Coffee leaves the grounds of a stovetop coffee maker through this part, which must hold the grounds back even when they clog and push it upward with 3 bar. Its edge lies in a recess 57.4 mm across and 0.8 mm deep in the underside of the upper vessel, pressed there by a rubber ring of 50 mm bore; measured down from the recess's mouth, six 3.5 mm studs on an 11 mm radius end at 0.8 mm, and the rim of the coffee basket lies at 2.5 mm. The riser beyond it narrows to a 6.5 mm bore, the user takes the plate out to wash it, service counters stock it at 57 mm across, and 100,000 a year are needed.

The flange is settled by its seat: 57 mm across and 0.8 mm thick, so it lies flush and the ring seals over it. The sheet is aluminium 3003-H14, perforated, blanked and then dished.

A disc this thin cannot carry 3 bar alone. Clamped at its edge it would reach 0.75 × 0.3 × (22.8/0.8)² = 183 MPa even without holes, above its yield of about 145 MPa. The dish is therefore 1.8 mm deep, which brings its upper face 0.2 mm below the studs. They catch it before it bends far, and its underside still clears the basket's rim by 0.7 mm. At 48.6 mm across, the dish passes through the ring's bore.

The 169 holes of 0.9 mm lie only in the flat, where dishing does not stretch them. They open 108 mm², three times the riser's 33 mm².

The part in FreeCAD (millimetres):

```python
"""Filter plate: origin in the middle of the flange's upper face, z up; the recess's mouth lies at z = -0.8."""

from math import cos, pi, radians, sin, tan
import FreeCAD as App
import Part
from FreeCAD import Vector

SHEET, HOLE_D, HOLE_PITCH = 0.8, 0.9, 2.5
FILTER_D, DISH_D, DISH_DEPTH, DISH_ANGLE, DISH_R, FILTER_RINGS = 57, 48.6, 1.8, 50, 1.6, 7  # 3-cup filter


def slope(angle):
    return tan(radians(angle))


def corners(shape, *points):
    """Selects the shape's circular edges at the (r, z) points."""
    return [e for e in shape.Edges if isinstance(e.Curve, Part.Circle)
            and any(abs(e.Curve.Radius - r) < 1e-4 and abs(e.Curve.Center.z - z) < 1e-4 for r, z in points)]


def perforations(rings):
    """Hole centres, evenly spread on concentric rings."""
    return [(0, 0)] + [(k * HOLE_PITCH * cos(pi * i / (3 * k)), k * HOLE_PITCH * sin(pi * i / (3 * k)))
                       for k in range(1, rings + 1) for i in range(6 * k)]


# Bends of the sheet as (r, z), on its lower and upper skins
bend_shift = SHEET * slope(DISH_ANGLE / 2)
dish_run = DISH_DEPTH / slope(DISH_ANGLE)
lower_rim = (DISH_D / 2, -SHEET)
lower_floor = (DISH_D / 2 - dish_run, -SHEET - DISH_DEPTH)
upper_rim = (DISH_D / 2 - bend_shift, 0)
upper_floor = (DISH_D / 2 - dish_run - bend_shift, -DISH_DEPTH)

profile = Part.Face(Part.makePolygon([Vector(r, 0, z) for r, z in [
    (0, -SHEET - DISH_DEPTH), lower_floor, lower_rim, (FILTER_D / 2, -SHEET),
    (FILTER_D / 2, 0), upper_rim, upper_floor, (0, -DISH_DEPTH),
    (0, -SHEET - DISH_DEPTH),
]]))

plate = profile.revolve(Vector(0, 0, 0), Vector(0, 0, 1), 360)
plate = plate.makeFillet(DISH_R, corners(plate, lower_rim, upper_floor))
plate = plate.makeFillet(DISH_R + SHEET, corners(plate, lower_floor, upper_rim))

holes = [
    Part.makeCylinder(HOLE_D / 2, 2 * DISH_DEPTH, Vector(x, y, 0), Vector(0, 0, -1))
    for x, y in perforations(FILTER_RINGS)
]

result = plate.cut(holes)
Part.show(result)
```
